Please design the bottom closure for the tilt gears of a camera head: 60 a year, under 1 bar of water, and the first thing to scrape when the head touches down.

Datum: tilt axis, x aft; the joint is flat.
- The gear room is 27.2 mm wide, round about the axis and square at x 47. An O-ring groove round it, in the neighbour above, ends 2.4 mm outside the room.
- The neighbour's pad is 46 mm wide, round about the axis, cut off at x -19 and x 51.
- Screw places, all M2.5: x 45 and 35, y ±19.6 (long screws that pass through the neighbour); x 12, y ±19.6; x -11.5, y ±15.
- The gears turn 0.5 mm above the joint.
- A 1.7 mm bundle of camera leads comes down the hollow axis and must reach a 4 mm hole at x 41, y 10.5 without touching the gears.

The seal's groove is in the neighbour, so this can be a plain flat plate. I mill it from aluminium and polish it like the rest of the head. Its outline matches the pad, so no edge catches at the joint. The rim of the scraping face would still catch and cut if it were square. So it has a 2 mm chamfer on the straight front edge at x -19 and 0.3 mm on the rest, since the countersinks leave only 0.6 mm beside them at the sides.

- The leads need more than the 0.5 mm under the gears. A channel, 4.4 mm wide and 2.3 mm deep, takes them from the axis sideways to y 10.5 and then straight back to the hole. It stays inside the O-ring. But it is open towards the gears: loose leads could rise 2.3 + 0.5 - 1.7 = 1.1 mm and then touch the gears. So I hold them down with dabs of neutral-cure silicone at x 6, 15, 25 and 34, kept below the joint. Silicone doesn't stick to the leads' PTFE, so each dab reaches over them from wall to wall of the channel. The dabs cure before the cover closes; the leads can still slide along in them, so that the slack is drawn up through the hole. Past x 34 they are clear of the gears and free to turn up into the hole.
- That sets the thickness: 3.5 mm leaves 1.2 mm under the channel. Even if the thin floor ran along the middle of the 27.2 mm span, 1 bar would cause 0.75 × 0.1 × 27.2² / 1.2² = 39 MPa.
- Eight countersunk holes keep the heads flush, since this face scrapes. They lie outside the seal, so they need no sealing of their own.

CAD program (CadQuery, mm):

```python
"""Gear cover. x and y count from the tilt axis; the joint is at z = -34, and the face that scrapes at z = -37.5."""

import math
import cadquery as cq

SIDES = -1, 1
DOWN = (0, 0, -1)
CLEAR = {1.6: 1.8, 2: 2.2, 2.5: 2.8, 3: 3.4}
SUNK_HEAD = 2.24  # ISO 10642: head diameter over thread diameter
FINE_M = 0.5
PINION_TEETH = 18
HEAD_ROWS = [(59, 27.5, 20.5, 6.5), (37, 33, 33.5, 9), (14, 33, 32, 8.5), (-19, 24.5, 27, 5.5), (-30, 10, 23.5, 2.5)]  # x, half width, half height, chamfer
TILT_TEETH = 50
TILT_IDLER_TEETH = 48
TILT_IDLER_X = FINE_M * (TILT_TEETH + TILT_IDLER_TEETH) / 2
TILT_MOTOR_X = TILT_IDLER_X + FINE_M * (TILT_IDLER_TEETH + PINION_TEETH) / 2
GEAR_ROOM_R = 13.6
PAD_OFF, PAD_END, PAD_Z, GEAR_COVER_T, CHEEK_LEAD_Y = 9.4, 51, -34, 3.5, 10.5  # pad: margin round the gear room, aft end, z of the joint; the cover's thickness; y of the leads' hole
CHEEK_SCREWS = [(45, 19.6), (35, 19.6)]
KEEL_SCREWS = [(12, 19.6), (-11.5, 15)]
TRUNNION_BORE = 4
FRONT_CHAMFER, RIM_CHAMFER = 2, 0.3  # of the scraping face: its straight front edge, and the rest of its rim

GEAR_COVER_HOLES = [(x, s * y) for x, y in CHEEK_SCREWS + KEEL_SCREWS for s in SIDES]


def keel(r, end, corner, z, t):
    """A plate with an outline that is round about the tilt axis and square behind."""
    square = (
        cq.Workplane("XY", origin=(0, 0, z))
        .center(end / 2, 0)
        .rect(end, 2 * r)
        .extrude(-t)
        .edges("|Z and >X")
        .fillet(corner)
    )
    return cq.Workplane("XY", origin=(0, 0, z)).circle(r).extrude(-t).union(square)


def keel_pad():
    front = HEAD_ROWS[-2][0]
    room = (
        cq.Workplane("XY", origin=((front + PAD_END + 10) / 2, 0, PAD_Z))
        .box(PAD_END + 10 - front, 100, 4 * GEAR_COVER_T)
    )
    return keel(GEAR_ROOM_R + PAD_OFF, PAD_END, 3, PAD_Z, GEAR_COVER_T).intersect(room)


LEAD_WAY = [(0, 0), (12, CHEEK_LEAD_Y), (TILT_MOTOR_X, CHEEK_LEAD_Y)]


def make_gear_cover():
    front, bottom = HEAD_ROWS[-2][0], PAD_Z - GEAR_COVER_T
    cover = keel_pad().faces("<Z").edges("not <X").chamfer(RIM_CHAMFER)  # all but the front edge

    # the front edge, which meets obstacles first
    wedge = (
        cq.Workplane("XZ")
        .polyline([
            (front - 1, bottom + FRONT_CHAMFER + 1),
            (front + FRONT_CHAMFER + 1, bottom - 1),
            (front - 1, bottom - 1),
        ])
        .close()
        .extrude(50, both=True)
    )
    cover = cover.cut(wedge)

    # the camera's leads pass under the gears, held down by dabs of silicone
    width = TRUNNION_BORE + 0.4
    for a, b in zip(LEAD_WAY, LEAD_WAY[1:]):
        dx, dy = b[0] - a[0], b[1] - a[1]
        groove = (
            cq.Workplane("XY", origin=((a[0] + b[0]) / 2, (a[1] + b[1]) / 2, PAD_Z))
            .slot2D(math.hypot(dx, dy) + width, width, math.degrees(math.atan2(dy, dx)))
            .extrude(1.2 - GEAR_COVER_T)
        )
        cover = cover.cut(groove)

    return (
        cover.copyWorkplane(cq.Workplane(cq.Plane((0, 0, bottom), (1, 0, 0), DOWN)))
        .pushPoints(GEAR_COVER_HOLES)
        .cskHole(CLEAR[2.5], SUNK_HEAD * 2.5, 90)
    )


result = make_gear_cover()
```
